Two ABS shells, 3 mm thick, meet along the middle of a patrol robot's roof with 2 mm of foam between their edges; behind the camera head nothing supports that seam, and this part must keep both edges level and back the foam against rain. Seen from the side, measured rearward from the head's axis and upward from the roof, the shells' outer skin starts at a 78 mm radius opening on top of a hump 48 mm high. It leaves the top at 178 mm, slopes to the roof at 218 mm, and turns down through a 60 mm radius into the rear wall at 312 mm. The shells end 158 mm below the roof, on another foam seal. A ring seal of 80 mm radius sits in the opening. The right shell goes on first, the left one from the side. Thirty robots a year.

The seam runs over a hump, down a slope, along the roof and round a corner. A strip bent to that path would never lie close, so I print the strap in PA12 to the shells' inner shape, with 0.05 mm left for adhesive. That gap is only nominal: such prints stray by about 0.3%, here 0.7 mm over 225 mm, and the shells' formed walls vary too. So the strap is clamped close along the seam while a gap-filling adhesive cures.

It is 20 mm wide, centred on the seam. With the 2 mm gap, 9 mm lies under each edge: one side is bonded to the right shell before assembly, and the left shell simply lands on the other. At 2.5 mm thick it is stiff enough to hold two thin edges level, and light enough for glue alone.

The strap starts 84 mm behind the head's axis. That is 6 mm from the opening's edge and 4 mm clear of the ring seal. At the other end it stops 154 mm below the roof, 4 mm short of the shells' lower edge, so it cannot touch the seal there.

The model, in build123d:

```python
"""Rear lap.

The origin lies on the floor, amid the robot; y runs rearward and z up. The head's axis stands at y = HEAD_Y, the roof at z = BODY_Z1.
"""

import functools
import math
from build123d import *

BODY_W = 321
BODY_L = 700
BODY_Y = -6
BODY_SEAM_Z = 682
BODY_Z1 = 842
HEAD_Y = 32
BODY_R = 38
BODY_END_R = 60
SHELL_T = 3
DRAFT, GLUE = math.tan(math.radians(1.1)), 0.05  # the body narrows away from its waist, at BODY_SEAM_Z
BODY_REAR = BODY_Y + BODY_L / 2
HUMP_H, HUMP_FOOT, HUMP_TOP, HUMP_BLENDS, HUMP_HOLE = 48, (103, 84, 134), (98, 66, 112), (10, 6), 156  # front radius, rear radius, distance between them
SEAM_GAP = 2
LAP_W, LAP_T, LAP_Z0, LAP_GAP = 20, 2.5, 688, 6  # straps under the roof's seam, and how far they stay off the hump's hole
COLLAR_Z0 = BODY_Z1 + HUMP_H


def mirrored(half):
    """A whole outline from the half that has positive first coordinates."""
    return [*half, *((-u, v) for u, v in reversed(half) if u)]


def outline(points, radius=0, plane=Plane.XY):
    with BuildSketch(plane) as sketch:
        Polygon(*points, align=None)
        if radius:
            fillet(sketch.vertices(), radius)
    face = sketch.sketch.face()
    return face if face.normal_at().dot(plane.z_dir) > 0 else -face


def drafted(wall, z0, z1):
    """The body between two heights, wall inside its skin, with sharp corners."""
    lean = math.copysign(DRAFT, z0 + z1 - 2 * BODY_SEAM_Z)
    for size, plane, mode in ((BODY_W, Plane.XZ, Mode.ADD), (BODY_L, Plane.YZ, Mode.INTERSECT)):
        view = mirrored([(size / 2 - wall - lean * (z - BODY_SEAM_Z), z) for z in (z0, z1)])
        extrude(outline(view, plane=Plane(Pos(0, BODY_Y, 0) * plane.location)), BODY_L, both=True, mode=mode)


def hump_section(height, wall):
    """The hump's outline at that height above the roof: two circles and their tangents."""
    leans = [(foot - top) / HUMP_H for foot, top in zip(HUMP_FOOT, HUMP_TOP)]
    front_r, rear_r = (HUMP_FOOT[k] - leans[k] * height - wall * math.hypot(1, leans[k]) for k in (0, 1))
    distance = HUMP_FOOT[2] - leans[2] * height - wall * (math.hypot(1, leans[1] + leans[2]) - math.hypot(1, leans[1]))
    z, lean = BODY_Z1 + height, (front_r - rear_r) / distance
    a, b = [(r * math.sqrt(1 - lean**2), y + r * lean, z) for r, y in ((front_r, HEAD_Y), (rear_r, HEAD_Y + distance))]
    flip = lambda p: (-p[0], p[1], z)
    return Face(Wire([Edge.make_three_point_arc(flip(a), (0, HEAD_Y - front_r, z), a), Edge.make_line(a, b),
                      Edge.make_three_point_arc(b, (0, HEAD_Y + distance + rear_r, z), flip(b)), Edge.make_line(flip(b), flip(a))]))


@functools.cache
def hood(wall=0.0, bottom=BODY_SEAM_Z + SEAM_GAP):
    """The upper body with its hump as a solid, wall inside its skin."""
    with BuildPart() as body:
        drafted(wall, bottom, BODY_Z1 - wall)
        fillet(body.edges().group_by(Axis.Z)[-1].filter_by(Axis.X), BODY_END_R - wall)
        fillet([e for e in body.edges() if abs(e.center().X) > BODY_W / 3 and e.center().Z > bottom + 1], BODY_R - wall)
        loft([hump_section(h - wall, wall) for h in (0, HUMP_H)], ruled=True)
        roof = max(body.faces().filter_by(Plane.XY), key=lambda f: len(f.inner_wires()))
        fillet(roof.inner_wires()[0].edges(), HUMP_BLENDS[0] + wall)
        fillet(body.faces().sort_by(Axis.Z)[-1].edges(), HUMP_BLENDS[1] - wall)
    return body.part


y0 = HEAD_Y + HUMP_HOLE / 2 + LAP_GAP
y1 = BODY_REAR
z0 = LAP_Z0

with BuildPart() as lap:
    with Locations((0, y0, z0)):
        Box(LAP_W, y1 - y0, COLLAR_Z0 - z0, align=(Align.CENTER, Align.MIN, Align.MIN))
    add(hood(SHELL_T + GLUE, BODY_SEAM_Z), mode=Mode.INTERSECT)
    add(hood(SHELL_T + GLUE + LAP_T, BODY_SEAM_Z), mode=Mode.SUBTRACT)

result = lap.part
```
